- Backbone of a SCARA's outer arm: joins the elbow to the tool shaft and carries three drives. 300 a year, indoors.
- Datum: elbow axis at x 0, tool shaft at x -300; z = 0 lies 44 below the elbow reducer's seat.
- Elbow reducer on top: pilot Ø54, ring Ø82, eight M4 on Ø66.
- Under it: a 9 mm belt at z 23 to a motor at x -95.7; cables below that, down to z 2. Guard on M4 at (±20, ±25.5). A 1.5 mm lid on M3 screws closes the room from below.
- Spline nut: seat z 12, body Ø48, six M4 on Ø56. Its belt runs R35 round the shaft to a pinion at x -185.
- At z 37, M4: (-79.7, ±35.5), (-111.7, ±35.5), (-136, ±37.5), (-157, ±34.5), (-258, ±34.5); 4 mm pins at (-225, ±33).
- Cover rim at z 34; inside R39 at the nose, R23.5 about (-84, ±23).
- Zero gauges: 4 mm pins, 5.5 deep, at (-255, 0) from below and at x 0, z 39 in the hub's +y side.
- 100 N upward at the shaft, or 290 N outward at z -216; motor heat.

The 300 mm between the two axes sets the arm's accuracy, so both seats are bored in one set-up in a single piece. I mill it from a 6061 block: 300 a year need no casting tool, and solid aluminium takes the motors' heat.

Belts lie on two levels, so the block is pocketed from both sides. From below comes the room for elbow belt and cables, up to z 29, leaving an 8 mm deck, which thins to 5 mm at the neck between cover and hub. From above comes the tool belt's well, down to z 12. A hatch between x -148 and -74 lets the motor's pulley and the cables through.

Beside the hatch only two rails remain, about 18 mm wide at the screw holes. The outward pull is the worst load there: 290 x 0.23 = 67 N m, about 10 MPa. The neck at x -48.5 is weaker: its two 10 mm walls and 5 mm deck have a section modulus of about 4500 mm³, so the same pull gives about 15 MPa. 6061-T6 yields at about 240 MPa.

The hub rises to z 44 and is R47.5, with 9.5 mm of wall round the belt room. Its screws are sunk from below, with 10.5 mm under their heads. A 3 mm lip centres the cover with 0.3 mm of play.

The part in CadQuery (millimetres):

```python
"""Tray."""

import math
import cadquery as cq

LINK = 300  # J1 to J2, and J2 to the quill
LEAD_IN = 0.5  # chamfer on bores, spigots and outlines
EDGE_BREAK = 0.3  # chamfer on the other cut edges that a hand or a cable meets
PITCH = {3: 0.5, 4: 0.7, 5: 0.8, 6: 1}
CLEAR = {3: 3.4, 4: 4.5, 5: 5.5, 8: 9}
TAKE_UP = 4  # travel of a slotted plate, to tighten its belt
DOWEL_D = 4
DOWEL_DEPTH = 5.5


def ring(pcd, count, start=0, x=0):
    """Places on a bolt circle about (x, 0)."""
    turns = [math.radians(start + k * 360 / count) for k in range(count)]
    return [(x + pcd / 2 * math.cos(t), pcd / 2 * math.sin(t)) for t in turns]


def both(*places):
    """Each place, and its twin across the middle plane."""
    return [(x, side * y) for x, y in places for side in (-1, 1)]


GT3_PITCH, GT5_PITCH = 3, 5


def pitch_r(pitch, teeth):
    return teeth * pitch / math.tau


def belt_span(pitch, first, second, teeth):
    """Two pulleys, the second on the +x side: their centre distance."""
    r1, r2, span = pitch_r(pitch, first), pitch_r(pitch, second), teeth
    for _ in range(30):
        lean = math.asin((r1 - r2) / span)
        span = (teeth * pitch - r1 * (math.pi + 2 * lean) - r2 * (math.pi - 2 * lean)) / (2 * math.cos(lean))
    return span


ELBOW_BELT_SPAN = belt_span(GT3_PITCH, 28, 44, 100)
ROLL_BELT_SPAN = belt_span(GT5_PITCH, 42, 21, 78)  # J4's peak pulls 330 N of the 560 N that it bears, on 9.5 teeth
PANEL_THREAD = 9
LID_THREAD = 7.5
J2_ZERO = (19, 39)  # heights of two pin holes, in the column's foot and the tray's hub, that a gauge lines up
R20_PILOT = 54
R20_HOUSING_HOLES = ring(66, 8, 22.5)
QUILL_X = -LINK
SEAM_Z, HUB_Z, HUB_R, HUB_EDGE, NOSE_R = 34, 44, 47.5, 2, 41.5
TRAY_CORNER, NECK_BLEND = (-79, 23.2, 26), (-48.5, 43.5, 8.5)  # centres and radii in plan
LEDGE_END = -30  # the cover's ledge has a broken edge as far as this, where it runs out against the hub
DECK_Z, NUT_SEAT_Z, BELT_ROOM_Z, TRAY_LID_T = 37, 12, 29, 1.5
WELL_R, WELL_TAIL_R = 36, 20.5
BELT_ROOM_R, BELT_ROOM_HALF, BELT_ROOM_END, BELT_ROOM_CORNER, TRAY_LID_LAND = 38, 25, -148, 6.5, 7.5
HATCH_END, HUB_SINK_D, HUB_SINK_Z = -74, 8, 33.5
TRAY_LID_HOLES = ring(84, 5, 0)[:2] + ring(84, 5, 0)[4:] + both((-62, 29), (-141, 29))
J4_ZERO = (QUILL_X + 45, 0)  # a pin hole in the underside, for a gauge that lies on the quill's flat
GUARD_HOLES = both((-20, 25.5), (20, 25.5))  # between the elbow belt and the harness
ELBOW_MOTOR_X = -ELBOW_BELT_SPAN
ELBOW_PLATE_SLOTS = both((-16, 35.5), (16, 35.5))
ELBOW_PLATE_HOLES = [(ELBOW_MOTOR_X + x, y) for x, y in ELBOW_PLATE_SLOTS]
DECK_THREAD = 14
NUT_BODY, NUT_HOLES = 48, ring(56, 6)
BRIDGE_FRONT_HOLES, BRIDGE_REAR_HOLES, BRIDGE_DOWELS = both((-258, 34.5)), both((-157, 34.5)), both((-225, 33))
BRIDGE_HOLES = BRIDGE_FRONT_HOLES + BRIDGE_REAR_HOLES
ROLL_MOTOR_X = QUILL_X + ROLL_BELT_SPAN
COVER_CORNER = (-84, 23, 26)
COVER_WALL = 2.5
COVER_PLAY = 0.3
YOKE_FEET = both((-136, 37.5))


def wrap(*circles):
    """The outline that runs anticlockwise round circles (x, y, r); a negative radius is a hollow."""
    def on(circle, turn):
        return circle[0] + circle[2] * math.cos(turn), circle[1] + circle[2] * math.sin(turn)

    pairs = list(zip(circles, circles[1:] + circles[:1]))
    leaves = [math.atan2(v - y, u - x) - math.acos(max(-1, min(1, round((r - s) / math.hypot(u - x, v - y), 12)))) for (x, y, r), (u, v, s) in pairs]
    outline = cq.Workplane("XY").moveTo(*on(circles[0], leaves[-1]))
    for k, (circle, following) in enumerate(pairs):
        a, b = leaves[k - 1], leaves[k]
        turn = (b - a) % math.tau if circle[2] > 0 else -((a - b) % math.tau)
        outline = outline.threePointArc(on(circle, a + turn / 2), on(circle, b))
        if math.dist(on(circle, b), on(following, b)) > 1e-3:
            outline = outline.lineTo(*on(following, b))
    return outline.close()


def symmetric(front, near, rear=(), grow=0):
    """An outline about the x axis from its circles at the front, along the near side and at the rear, grown all round."""
    circles = [*front, *[(x, -y, r) for x, y, r in near], *rear, *near[::-1]]
    return wrap(*[(x, y, r + grow) for x, y, r in circles])


def from_above(body, z, places=((0, 0),)):
    return body.copyWorkplane(cq.Workplane("XY", origin=(0, 0, z))).pushPoints(list(places))


def from_below(body, z, places=((0, 0),)):
    underside = cq.Plane(origin=(0, 0, z), xDir=(1, 0, 0), normal=(0, 0, -1))
    return body.copyWorkplane(cq.Workplane(underside)).pushPoints([(x, -y) for x, y in places])


def bore(places, d, depth, lead_in=LEAD_IN):
    """A seat with its lead-in."""
    return places.cskHole(d, d + 2 * lead_in, 90, depth)


def break_mouths(body, face, size=EDGE_BREAK):
    """Chamfers the rim of each opening in a face."""
    return body.newObject([edge for wire in face.innerWires() for edge in wire.Edges()]).chamfer(size)


def tap(places, size, depth):
    """A blind thread; its pilot goes two pitches deeper."""
    return places.cboreHole(size - PITCH[size], size, depth, depth + 2 * PITCH[size])


def rounded(length, width, radius, x=0):
    return symmetric([], [(x - length / 2 + radius, width / 2 - radius, radius), (x + length / 2 - radius, width / 2 - radius, radius)])


def tray_outline():
    return symmetric([(QUILL_X, 0, NOSE_R)], [TRAY_CORNER, (*NECK_BLEND[:2], -NECK_BLEND[2])], [(0, 0, HUB_R)])


def cover_outline(grow=0):
    return symmetric([(QUILL_X, 0, NOSE_R)], [COVER_CORNER], grow=grow)


def tray_well():
    """The room of the roll belt."""
    return wrap((QUILL_X, 0, WELL_R), (ROLL_MOTOR_X + TAKE_UP / 2, 0, WELL_TAIL_R))


def belt_room(grow=0):
    blend = 20
    blend_x = -math.sqrt((BELT_ROOM_R + blend) ** 2 - (BELT_ROOM_HALF + blend) ** 2)
    corner = (BELT_ROOM_END + BELT_ROOM_CORNER, BELT_ROOM_HALF - BELT_ROOM_CORNER, BELT_ROOM_CORNER)
    return symmetric([], [corner, (blend_x, BELT_ROOM_HALF + blend, -blend)], [(0, 0, BELT_ROOM_R)], grow)


def tray_hatch():
    """The opening for the elbow motor's pulley and the harness."""
    return rounded(HATCH_END - BELT_ROOM_END, 2 * BELT_ROOM_HALF, BELT_ROOM_CORNER, (HATCH_END + BELT_ROOM_END) / 2)


NUT_SEAT_HOLES = [(QUILL_X + x, y) for x, y in NUT_HOLES]

tray = tray_outline().extrude(SEAM_Z)
tray = tray.faces("<Z").edges().chamfer(LEAD_IN)
tray = tray.faces(">Z").edges().chamfer(EDGE_BREAK)
tray = tray.cut(belt_room(TRAY_LID_LAND).extrude(TRAY_LID_T))  # the lid's recess
tray = break_mouths(tray, tray.faces("<Z").val())
hub_side = cq.Workplane("XY").box(LINK, LINK, EDGE_BREAK, centered=(False, True, False)).translate((LEDGE_END, 0, 0))
tray = tray.union(tray_outline().extrude(EDGE_BREAK).intersect(hub_side).translate((0, 0, SEAM_Z - EDGE_BREAK)))
lip = cover_outline(-COVER_WALL - COVER_PLAY).extrude(DECK_Z - SEAM_Z)
tray = tray.union(lip.translate((0, 0, SEAM_Z)))  # the lip that centres the cover
tray = tray.union(cq.Workplane("XY", origin=(0, 0, SEAM_Z)).circle(HUB_R).extrude(HUB_Z - SEAM_Z))
tray = tray.faces(">Z").edges().fillet(HUB_EDGE)

# from above: the well of the roll drive, the seats of reducer and spline nut
tray = tray.cut(tray_well().extrude(DECK_Z - NUT_SEAT_Z).translate((0, 0, NUT_SEAT_Z)))
tray = tray.cut(tray_hatch().extrude(DECK_Z))
tray = bore(from_above(tray, HUB_Z), R20_PILOT, HUB_Z)
tray = from_above(tray, HUB_Z, R20_HOUSING_HOLES).hole(CLEAR[4], HUB_Z)
tray = bore(from_above(tray, NUT_SEAT_Z, [(QUILL_X, 0)]), NUT_BODY, NUT_SEAT_Z)
tray = tap(from_above(tray, DECK_Z, ELBOW_PLATE_HOLES + BRIDGE_HOLES + YOKE_FEET), 4, DECK_THREAD)
tray = from_above(tray, DECK_Z, BRIDGE_DOWELS).hole(DOWEL_D, DOWEL_DEPTH)

# from below: the room of the elbow belt and the harness
tray = tray.cut(belt_room().extrude(BELT_ROOM_Z))
tray = bore(from_below(tray, 0, [(QUILL_X, 0)]), NUT_BODY, NUT_SEAT_Z, EDGE_BREAK)
tray = bore(from_below(tray, 0, NUT_SEAT_HOLES), 4, NUT_SEAT_Z, EDGE_BREAK)
tray = from_below(tray, 0, R20_HOUSING_HOLES).hole(HUB_SINK_D, HUB_SINK_Z)
tray = tap(from_below(tray, TRAY_LID_T, TRAY_LID_HOLES), 3, LID_THREAD)
tray = tap(from_below(tray, BELT_ROOM_Z, GUARD_HOLES), 4, PANEL_THREAD)

# the pin holes of the zero gauges
tray = bore(from_below(tray, 0, [J4_ZERO]), DOWEL_D, DOWEL_DEPTH, EDGE_BREAK)
hub_flank = cq.Workplane("ZX", origin=(0, HUB_R, J2_ZERO[1]))
tray = bore(tray.copyWorkplane(hub_flank).pushPoints([(0, 0)]), DOWEL_D, DOWEL_DEPTH, EDGE_BREAK)

result = tray
```
